We need an end closure for the pull-off sensor cover of a spin dryer's motor, 300 a year.

It closes a PVC tube 165 mm outside and 159 mm inside, whose rim has a 0.5 mm outer chamfer. The two stay together for good. Nothing inside the cover comes within 14 mm of the tube's end.

The fitter pushes the cover on and pulls it off by hand against an O-ring, with about 120 N each way. The tube itself is smooth and gives little hold, so the closure should offer the fingers an edge. At one place a block sticks out through the tube's wall, 14.9 mm from its end; elsewhere the wall is free.

Behind the tube's end there are 34 mm of room, and 100 mm radially from the axis. The outside is wiped with water and dilute alcohol.

Pulling with 120 N on a smooth tube would depend on friction alone. So the lid is 175 mm across and stands 5 mm proud of the tube all round, which gives the fingers a rim to pull on.

It is turned from tinted PVC sheet 6 mm thick. PVC cements to the PVC tube and stands dilute alcohol.

A recess 165.4 mm wide and 3 mm deep fits over the tube's end and centres the lid, with 0.2 mm all round for cement. Below the tube's chamfer the joint is 2.5 mm high, so π × 165 × 2.5 = 1,300 mm² carries the pull at 0.09 MPa. The recess leaves a 3 mm floor across the tube.

Both outer edges have 0.5 mm chamfers, so the rim isn't sharp in the hand.

The model, in CadQuery:

```python
"""Cover lid, open side down; the tube's end meets the recess floor at Z = 3."""

import cadquery as cq

EDGE = 0.5  # usual chamfer
COLLAR_D = 175
TUBE_D = 165
CEMENT_GAP = 0.4
LID_T, LID_RECESS = 6, 3

recess = cq.Workplane("XY").circle((TUBE_D + CEMENT_GAP) / 2).extrude(LID_RECESS)

lid = (
    cq.Workplane("XY")
    .circle(COLLAR_D / 2)
    .extrude(LID_T)
    .edges("%CIRCLE")
    .chamfer(EDGE)
    .cut(recess)
)

result = lid
```
